Design the foot on which a 700 g drone stands. The drone spins above it on an axle, while the foot stays still on the floor. In cruise the drone flies foot first, so this part meets the air broadside. Heights are from the floor; the axle is vertical.

- Axle: 6.98 mm across, from 3 to 11.9 mm high, with a 2.7 mm cross hole at 7.5 mm.
- Turning parts above: a bearing flange at 11.9 mm and a body 22 mm across at 12.5 mm. Don't touch either.
- The drone's centre of mass is about 95 mm up.
- Worst load: the full weight on one outer end at landing.
- Flat, level floors, indoors and out.
- Little drag and little mass matter more than standing on a slope.
- The axle must come out for service.
- 5 a year.

A round foot would stand best, but a disc 124 mm across has 12,000 mm² facing the air. A blade of that length, 18 mm wide in the middle and 7 mm at the tips, has about 1,700 mm². The cost is sideways footing: with 9 mm on each side and the mass 95 mm up, the drone tips at about 5 degrees. Lengthways it holds to about 33 degrees.

The blade is 4 mm thick. With 7 N on one end it bends at the hub's edge with 7 × 52 = 364 N mm, about 8 MPa, which PA12 takes easily.

The hub is 22 mm across, like the body above, and ends at 11.5 mm, clear of the turning parts. It is hollowed round the axle's socket, except for a bridge that the cross bolt passes through. An M2.5 bolt holds the axle, with its nut trapped in a pocket in one flat.

It is printed on edge, so that the long blade stays flat. The 7 mm socket is reamed.

The part in build123d (millimetres):

```python
"""Skid. A flat blade that stays still on the ground while the craft spins up; its hub carries on the line of the round body above.

Z = 0 is the floor; SKID_BOLT_Z and SKID_HUB_TOP count from a height of SPAR_Z above it."""

from build123d import *

SPAR_Z = 100
M25_HOLE = 2.7
M25_TRAP = 5.1
LEAD_IN = 0.4
SMALL_RING_D = 7
FOOT_D = 22
FOOT_WALL = 1.2
SKID_L, SKID_W, SKID_TIP, SKID_T = 124, 18, 7, 4
SKID_BOLT_Z, SKID_FLAT, SKID_NUT_Y, SKID_HUB_TOP = -92.5, 10, 6.5, -88.5


def outline(corners):
    """A flat shape through corners (x, y, radius)."""
    with BuildSketch() as sketch:
        Polygon(*[corner[:2] for corner in corners], align=None)
        for x, y, radius in corners:
            if radius:
                fillet(sketch.vertices().sort_by_distance((x, y, 0))[0], radius)
    return sketch.sketch


half = [(SKID_TIP / 2, -SKID_L / 2, 2.5), (SKID_W / 2, -SKID_L / 8, 30), (SKID_W / 2, SKID_L / 8, 30), (SKID_TIP / 2, SKID_L / 2, 2.5)]
top, bolt = SPAR_Z + SKID_HUB_TOP, SPAR_Z + SKID_BOLT_Z
with BuildPart() as skid:
    extrude(outline(half + [(-x, y, r) for x, y, r in reversed(half)]), SKID_T)
    fillet(skid.edges().group_by(Axis.Z)[-1], 1.5)
    with BuildSketch(Plane.XY.offset(top)):
        Circle(FOOT_D / 2)
        Rectangle(2 * FOOT_D, 2 * SKID_FLAT, mode=Mode.INTERSECT)
    extrude(amount=SKID_T / 2 - top)
    with BuildSketch(Plane.XY.offset(top)):
        Circle(FOOT_D / 2 - FOOT_WALL)
        Circle(SMALL_RING_D / 2 + 2, mode=Mode.SUBTRACT)
        Rectangle(SMALL_RING_D + 2, FOOT_D, mode=Mode.SUBTRACT)
    extrude(amount=SKID_T - top, mode=Mode.SUBTRACT)
    with Locations((0, 0, top)):
        CounterSinkHole(SMALL_RING_D / 2, SMALL_RING_D / 2 + LEAD_IN, top, 90)
    with Locations(Plane.XZ), Locations((0, bolt)):
        Hole(M25_HOLE / 2)
    with BuildSketch(Plane.XZ.offset(-SKID_NUT_Y)):
        with Locations((0, bolt)):
            RegularPolygon(M25_TRAP / 2, 6, major_radius=False)
    extrude(amount=SKID_NUT_Y - SKID_FLAT, mode=Mode.SUBTRACT)

result = skid.part
```
